A roll-film camera needs a fixed bearing for one end of its supply spool.

- Datum: the camera's middle plane, on the spool's axis.
- Spool: end face at 32.9 mm, end bore 5.2 mm. It must turn freely and come off when slid 2.6 mm away, where a bush at the other end stops it.
- Body wall: cast aluminium from about 36.5 to 38.35 mm, with a 16.0 mm hole on the axis. Behind the body's seam, which crosses the hole near its middle, the outer face is at 38.15 mm.
- Outer shell: outside face at 39.0 mm, with a 17.8 mm hole. The leather round it ends at 39.4 mm.
- A spring at the other end pushes the spool this way with 1.3 N. The film pulls sideways with up to 5 N.
- No light may pass into the film chamber. The outside is open to pocket dust.
- 20,000 are needed each year.

One piece can carry the spool and plug the wall. Being round throughout, it is turned from free-machining C360 brass in two set-ups and painted black.

A 5 mm pin enters the 5.2 mm bore by 1.9 mm, which leaves 0.7 mm of the 2.6 mm that the spool can slide. Its tip is chamfered to find the hole. Behind it an 8 mm shoulder meets the spool's end face at 32.9 mm and takes the spring's 1.3 N.

The seat is 16.08 mm across, a 0.08 mm press fit in the wall, with a tapered lead. A 17.4 mm flange, 1.2 mm thick, stops against the wall's outer face in front of the seam, covers the joint there against light and fits the shell's hole with 0.2 mm all round. It ends 0.15 mm above the leather. Behind the seam the flange stands 0.2 mm clear of the wall, and the press fit alone keeps light out.

The outside is recessed 14.4 mm across, leaving a closed floor 1 mm thick.

The model, in CadQuery:

```python
"""Spool cup. Z points outward along the spool's axis, from the wall's outer face at 38.35 mm from the camera's middle plane."""

import cadquery as cq

PLAY = 0.1
WIDTH = 78  # takes a 120 spool
SKIN = 0.6
BOX_Y = (WIDTH - PLAY) / 2 - SKIN
BOSS_D = 17.4
SPOOL_L = 65.8
CUP_D = 16
CUP_DEPTH = 1.1
PIN_D = 5
PIN_TIP_Y = 31


def turned(*profile):
    """A round piece from its half section (diameter, z)."""
    return (
        cq.Workplane("XZ")
        .polyline([(d / 2, z) for d, z in profile])
        .close()
        .revolve(360, (0, 0), (0, 1))
    )


inner = SPOOL_L / 2 - BOX_Y
tip = PIN_TIP_Y - BOX_Y

result = turned(
    (0, tip), (PIN_D - 1, tip), (PIN_D, tip + 0.5), (PIN_D, inner), (8, inner), (8, -2.1),
    (CUP_D - 0.6, -2.1), (CUP_D + 0.08, -1.8), (CUP_D + 0.08, 0),
    (BOSS_D, 0), (BOSS_D, 0.9), (BOSS_D - 0.6, 1.2), (15.4, 1.2), (14.4, 0.7),
    (14.4, -CUP_DEPTH), (0, -CUP_DEPTH),
)
```
